Body for a hand valve behind an oven's control panel; it passes air, nitrogen and solvent vapour between full vacuum and 1 bar. Each oven has two, so 800 a year. Distances run back from the panel's rear face, along the valve's axis.
- Bonnet: M12 x 1 male thread, reaches 13 mm in and clamps the body against the panel with 8 N m.
- Stem: a 7.9 mm piston with a 5.5 x 1.5 mm O-ring in a groove 5.6 mm at its root. The ring's centre travels from 18.5 to 21 mm. Ahead of it is a 5 mm needle.
- Soft seat: 7.08 mm in diameter, 3 mm thick, 4 mm bore, front face at 35 mm. Its rear 1 mm tapers to 6.4 mm.
- Line from the chamber: taped R 1/8 male end from the rear, 6 mm engaged.
- Hose stub: 6.9 mm spigot, 5 mm long, entering from above at 29 mm, joined gas-tight.

The other valve's axis is 42 mm away.

All but one of the interfaces share an axis, so this is a turned part with one cross hole. I start from 24 mm hexagon bar: its flats take a spanner against the 8 N m and give the stub a flat face to be welded on. Across corners it is 27.7 mm, well inside the 42 mm spacing. 304 resists the vapour and welds to the stub.

From the front, the bore steps down in the reverse order of assembly. The M12 x 1 thread is 14.5 mm deep. A 60 degree cone then leads the O-ring into the 8 mm bore, where it is squeezed from 1.5 to 1.2 mm. That bore runs to 25 mm, past the ring's whole travel, and the 7 mm side port opens behind it.

The seat's pocket is 7 mm, for a press fit, and its last 0.5 mm is left at 6.8 mm because a reamer does not cut to the floor. The seat's taper is down to 6.74 mm where that begins, so the seat still reaches the floor. A 4 mm orifice leads to the Rp 1/8 thread, 9 mm deep, at the rear. The body is 52 mm long.

The part in build123d (millimetres):

```python
"""Valve body: z = 0 is the panel's rear face, the body runs back to z = -52, and y points up."""

from math import radians, tan
from build123d import *

PIPE8 = 9.73
PIPE8_DRILL = 8.8
BODY_AF, BODY_L, BORE, BORE_L, SEAT, ORIFICE, SIDE_PORT = 24, 52, 8, 25, 35, 4, 29
SEAT_D = 7
SEAT_T = 3
REAMER_SHORT = 0.5
PORT_D = 7
BONNET_THREAD = 12
BONNET_IN = 13
TAPPED = 9
DRILLED = 11
LEAD_IN = 0.5 / tan(radians(30))
BONNET_TAPPED, BONNET_DRILLED = BONNET_IN + 1.5, BONNET_IN + 3
BACK = Rot(-90, 0, 0)
CUT = Mode.SUBTRACT


def boss(d, z0, z1, mode=Mode.ADD):
    with Locations((0, 0, (z0 + z1) / 2)):
        Cylinder(d / 2, abs(z1 - z0), mode=mode)


def hexagon(flats, z0, z1, mode=Mode.ADD):
    with BuildSketch(Plane.XY.offset(z0)) as outline:
        RegularPolygon(flats / 2, 6, major_radius=False)
    add(extrude(outline.sketch, z1 - z0, mode=Mode.PRIVATE), mode=mode)


def turned(*steps, mode=Mode.ADD):
    """A revolved profile of (diameter, z) steps."""
    with BuildSketch(Plane.XZ) as profile:
        Polygon((0, steps[0][1]), *[(d / 2, z) for d, z in steps], (0, steps[-1][1]), align=None)
    revolve(profile.sketch, Axis.Z, mode=mode)


floor = -SEAT - SEAT_T
with BuildPart() as body:
    hexagon(BODY_AF, -BODY_L, 0)
    turned((BONNET_THREAD, 0), (BONNET_THREAD, -BONNET_TAPPED), (11, -BONNET_TAPPED), (11, -BONNET_DRILLED),
           (BORE + 1, -BONNET_DRILLED), (BORE, -BONNET_DRILLED - LEAD_IN),
           (BORE, -BORE_L), (BORE - 0.2, -BORE_L), (BORE - 0.2, -SEAT), (SEAT_D, -SEAT), (SEAT_D, floor + REAMER_SHORT),
           (SEAT_D - 0.2, floor + REAMER_SHORT), (SEAT_D - 0.2, floor), (ORIFICE, floor), (ORIFICE, DRILLED - BODY_L),
           (PIPE8_DRILL, DRILLED - BODY_L), (PIPE8_DRILL, TAPPED - BODY_L), (PIPE8, TAPPED - BODY_L), (PIPE8, -BODY_L), mode=CUT)
    with Locations(Pos(0, 0, -SIDE_PORT) * BACK):
        boss(PORT_D, 0, BODY_AF / 2, CUT)

result = body.part
```
